- Job: hang a brace's thigh from its hip knuckle, let it swing outward by 25° when unlocked, and stop it at both ends.
- Datum: the hip axis; x outward, heights downward.
- The knuckle's clevis is 16 mm wide fore and aft and 14 mm in x, centred on x = 0. Its flat roof is 14.45 mm down.
- Two pins cross it fore and aft at x = 0: a 6 mm pivot 22 mm down, and a 7 mm lock pin 36 mm down.
- The thigh is a square tube with a 16.2 mm bore, centred at x = −5 mm. Its top is 50 mm down. Its outer wall, 1.4 mm thick, has 5.2 mm holes 57 and 77 mm down.
- The thigh must also fit 10 mm lower, for growth.
- Load: 30 N m sideways, and 25 N m fore and aft.
- The same piece has to serve left and right legs. 60 a year.

This piece is a pivot above and a plug below, with a step of about 5 mm inward between them. I mill it from 7075 and hard anodise it for the pins. It is symmetrical fore and aft, so it fits either leg.

The head is 15.9 mm thick in the 16 mm clevis. Its top has two faces: a flat that meets the roof when the leg hangs straight, and a 25° slope that meets it at full spread. The lock pin, 14 mm from the pivot, carries 30 / 0.014 = 2.1 kN, or 19 MPa of bearing.

The plug is 15.9 mm square and reaches 93 mm down. It has four M5 holes at 10 mm pitch. Two are used at a time, and the other pair lowers the thigh by 10 mm. Pockets from both faces leave a 7.5 mm web and save mass. At the top screw's hole, 30 N m sideways gives about 88 MPa and 25 N m fore and aft about 107. Even their sum is far below the alloy's yield of about 500.

CAD program (build123d, mm):

```python
"""Tongue."""

from math import radians, tan
from build123d import *

KNEE_X = -5
SPREAD_RANGE = 25
EDGE = 0.4
KNUCKLE_W = 14
SPREAD_Z, LOCK_Z, PIN_D = -22, -36, 6
TONGUE_T, TONGUE_HEAD, TONGUE_END = 15.9, 7.5, -93
TONGUE_HOLES = [-57, -67, -77, -87]  # the first and third are in use; the others lengthen the thigh
TONGUE_CRANK, TONGUE_WEB, TONGUE_POCKET = -42, 7.5, (-73, 35, 11)  # where it steps inward; its pockets' middle, length and width
LOCK_D = 7
SPAR_W = 19
SPAR_WALL = 1.4
SPAR_TOP = -50
SPAR_OUT = KNEE_X + SPAR_W / 2
TONGUE_OUT = SPAR_OUT - SPAR_WALL  # the screws through the thigh tube's outer wall draw the tongue against it


def rounded(corners):
    """A polygon through (u, v, radius) corners."""
    with BuildSketch() as outline:
        Polygon(*[c[:2] for c in corners], align=None)
        for u, v, r in corners:
            if r:
                fillet(outline.vertices().sort_by_distance((u, v, 0))[0], r)
    return outline.sketch


def half(*corners):
    """The half section of a round piece from (diameter, z) corners; a third number chamfers that corner."""
    points = []
    for before, here, after in zip(corners[-1:] + corners, corners, corners[1:] + corners[:1]):
        p = Vector(here[0] / 2, 0, here[1])
        points += [p + (Vector(q[0] / 2, 0, q[1]) - p).normalized() * here[2] for q in (before, after)] if len(here) > 2 else [p]
    return Face(Wire.make_polygon(points))


def bore(diameter, start, end):
    """A cylinder between two points, to add or cut."""
    way = Vector(end) - Vector(start)
    return Solid.make_cylinder(diameter / 2, way.length, Plane(start, z_dir=way))


def seat(d, length):
    """A through bore about z = 0 with a lead-in at each end."""
    end = length / 2
    return Solid.revolve(half((0, -end), (d + 2 * EDGE, -end), (d, EDGE - end), (d, end - EDGE), (d + 2 * EDGE, end), (0, end)), 360, Axis.Z)


def tongue_outline():
    """x outward, y up. The head's flat meets the clevis when the leg hangs straight, its slope at full spread; the plug lies in the spar."""
    w, top, inner = KNUCKLE_W / 2, SPREAD_Z + TONGUE_HEAD, TONGUE_OUT - TONGUE_T
    ridge = TONGUE_HEAD * tan(radians(SPREAD_RANGE / 2))
    return rounded([(inner, TONGUE_END, 2), (TONGUE_OUT, TONGUE_END, 2), (TONGUE_OUT, SPAR_TOP + 2, 3.5), (w, TONGUE_CRANK - 1, 3),
                    (w, top - (w - ridge) * tan(radians(SPREAD_RANGE)), 0.5), (ridge, top, TONGUE_HEAD), (-w, top, 0.5),
                    (-w, TONGUE_CRANK, 3.5), (inner, SPAR_TOP + 2, 3)])


def tongue_pocket():
    z, length, width = TONGUE_POCKET
    with BuildSketch() as pocket:
        with Locations((TONGUE_OUT - TONGUE_T / 2, z)):
            RectangleRounded(width, length, 3.5)
    return pocket.sketch


with BuildPart() as tongue:
    extrude(tongue_outline(), TONGUE_T / 2, both=True)
    for way in (1, -1):
        extrude(Plane.XY.offset(way * TONGUE_WEB / 2) * tongue_pocket(), TONGUE_T, dir=(0, 0, way), mode=Mode.SUBTRACT)
    for z, d in ((SPREAD_Z, PIN_D), (LOCK_Z, LOCK_D)):
        with Locations((0, z)):
            add(seat(d + 0.03, TONGUE_T), mode=Mode.SUBTRACT)
    for z in TONGUE_HOLES:
        add(bore(5, (-SPAR_W, z, 0), (SPAR_W, z, 0)), mode=Mode.SUBTRACT)  # M5

result = tongue.part
```
